- Outer trim over the left rear wheel of a mower. It belongs to a hopper that tips backward, so it leaves the fixed trim below it at every dump.
- Datum: the ground under the rear axle; distances run rearward and up.
- Hopper side: a flat upright panel. The trim's face stands 28 mm outside it and is 48 mm wide, and slopes back to the panel at 34 degrees, like the pieces at both ends.
- Fixed piece in front: it ends at 515.5 mm height, and its wheel-side edge climbs rearward at 66 degrees toward −259, 518.5 mm. Keep a 3 mm gap.
- Tail piece behind: begins at 327, 311 mm and is welded on.
- Wheel liner: 1.5 mm sheet, welded to the back of the trim's face. Its top is level at 543 mm over the wheel; from there it follows the line of the trim's edge, in front down to 520 mm and behind the wheel down to 327, 311 mm.
- Tyre: 500 mm across. Its shoulder reaches about 514 mm under the trim when the axle is fully up.
- Spray, stones, hands. 20 a year.

A pressed, curved flare would need a die, which 20 a year cannot pay for. I build the arch from straight runs, cut by laser from 1.5 mm DC01 and folded.

The lower edge is level at 523 mm from −257 to 212 mm, about 9 mm above the tyre at its highest. It then drops straight to the tail piece. At the front only a stub 4.5 mm high continues the fixed piece's line, starting at 518.5 mm to leave the 3 mm gap.

Each of the three runs has its own 34 degree fold back to the hopper's side. The folds meet in mitres at the corners, where they are welded and ground flush. For this the sloping part of each fold reaches 1.5 mm past its bend at both ends. If it began level with the bend, 3 to 4 mm would stay open at both corners, too much to weld in 1.5 mm sheet. Now 0.3 to 0.4 mm is open at the root, and at most 1.3 mm outside. The bends themselves end 1 mm short of these corners, and 1.5 mm more would run them into each other. This leaves a hole in each corner, about 2 mm high and 4 mm wide, which is filled with rod over a copper bar. The notch beside the bend at the front end is filled too, before that end is dressed.

At the tail piece the bend ends 2.8 mm short, so that the sloping part stays on its own side of the mitre. I ask the tail piece's designer to let the sloping part of that fold reach 1.2 mm further as well. The joint is then 0.2 to 1.1 mm wide; without it, up to 2.1 mm stays open. Between the two bends a hole is left here too, about 2 mm high and up to 5 mm wide, and it is also filled with rod.

The lip over the tyre stays a free edge. It is broken 0.3 mm on both faces by hand, so that the paint holds there and nobody is cut when cleaning the wheel. The front end above the gap is free too, and bare to hands when the hopper is tipped. So it is broken 0.3 mm on both faces as well, and not on its flat part only: that would leave the sloping part sharp, which is 50 mm long.

The model, in CadQuery:

```python
"""Left rear flare, drawn on the hopper's side: x runs rearward and y up from the ground under the rear axle, z outward from the panel."""

import math
import cadquery as cq

UP = (0, 0, 1)
SKIN = 1.5
BEND_R = 2
GAP = 3
EDGE_BREAK = 0.3  # free edges of the outer panels, too large to tumble, are dressed by hand before coating; edges in a seam are melted by the weld, which is ground smooth
SILL_Z = 235
TAIL_X = 450
SEAM_Z = 517
REAR_ARCH = [(-387, SILL_Z), (-257, 523), (212, 523), (327, 311)]
FLARE_OUT, FLARE_BAND, FLARE_SLOPE = 28, 48, 34


def at_height(a, b, z):
    return (a[0] + (b[0] - a[0]) * (z - a[1]) / (b[1] - a[1]), z)


def beside(points, d):
    """The polyline moved d to its left, with mitred corners."""
    corners = [cq.Vector(*p) for p in points]
    normals = [cq.Vector(*UP).cross((b - a).normalized()) for a, b in zip(corners, corners[1:])]
    normals = [normals[0], *normals, normals[-1]]
    return [(p + (a + b) * (d / (1 + a.dot(b)))).toTuple()[:2] for p, a, b in zip(corners, normals, normals[1:])]


def bevel(a, b, turn_a=0, turn_b=0, slope=FLARE_SLOPE):
    """The slope from a flare's face down to the flank, mitred for the angles by which the edge turns at its ends."""
    sin, cos = math.sin(math.radians(slope)), math.cos(math.radians(slope))
    length = (FLARE_OUT - SKIN - BEND_R * (1 - cos)) / sin
    spread_a, spread_b = [length * cos * math.tan(math.radians(turn / 2)) for turn in (turn_a, turn_b)]
    end_a, end_b = 1 + 1.8 * (turn_a < 0), 1 + 1.8 * (turn_b < 0)
    wider = 1.5  # the slope runs on past its bend, to close the mitres

    a, b = cq.Vector(*a, FLARE_OUT - SKIN), cq.Vector(*b, FLARE_OUT - SKIN)
    along = (a - b).normalized()
    width = (a - b).Length - end_a - end_b
    bend = (
        cq.Workplane("XZ")
        .rect(width, SKIN, centered=False)
        .revolve(slope, (0, -BEND_R, 0), (-1, -BEND_R, 0))
    )
    leg = (
        cq.Workplane(cq.Plane((0, BEND_R * sin, -BEND_R * (1 - cos)), (1, 0, 0), (0, sin, cos)))
        .polyline([
            (-wider, 0),
            (width + wider, 0),
            (width + wider + spread_a, length),
            (-wider - spread_b, length),
        ])
        .close()
        .extrude(SKIN)
    )
    place = cq.Location(cq.Plane(b + along * end_b, along, cq.Vector(*UP)))
    return cq.Workplane(obj=bend.union(leg).val().moved(place))


def turn_at(a, b, c):
    a, b, c = cq.Vector(*a), cq.Vector(*b), cq.Vector(*c)
    return math.degrees((b - a).getAngle(c - b))


REAR_EDGE = [*REAR_ARCH, (TAIL_X - SKIN - BEND_R, REAR_ARCH[-1][1])]
REAR_BAND = beside(REAR_EDGE, FLARE_BAND)

edge, top, low = REAR_EDGE, REAR_BAND, SEAM_Z + GAP / 2
start = at_height(*top[:2], low)
foot = at_height(*edge[:2], low)

part = (
    cq.Workplane("XY", origin=(0, 0, FLARE_OUT - SKIN))
    .polyline([start, foot, *edge[1:4], *top[3:0:-1]])
    .close()
    .extrude(SKIN)
    .union(bevel(top[3], top[2], -turn_at(*top[2:]), turn_at(*top[1:4])))
    .union(bevel(top[2], top[1], turn_at(*top[1:4]), turn_at(*top[:3])))
    .union(bevel(top[1], start, turn_at(*top[:3]), 2 * (90 - turn_at(*top[:3]))))
)

# the face's lower edge and both its ends, and the slope's front end above the gap
sharp = [
    part.edges(cq.selectors.NearestToPointSelector(((a[0] + b[0]) / 2, (a[1] + b[1]) / 2, z))).val()
    for a, b in [(start, foot), (edge[1], edge[2]), (edge[2], edge[3]), (edge[3], top[3])]
    for z in (FLARE_OUT - SKIN, FLARE_OUT)
]
front = part.edges(cq.selectors.BoxSelector((-500, low - 1, 5), (0, low + 1, FLARE_OUT - 2 * SKIN))).vals()

result = part.newObject(sharp + front).chamfer(EDGE_BREAK)
```
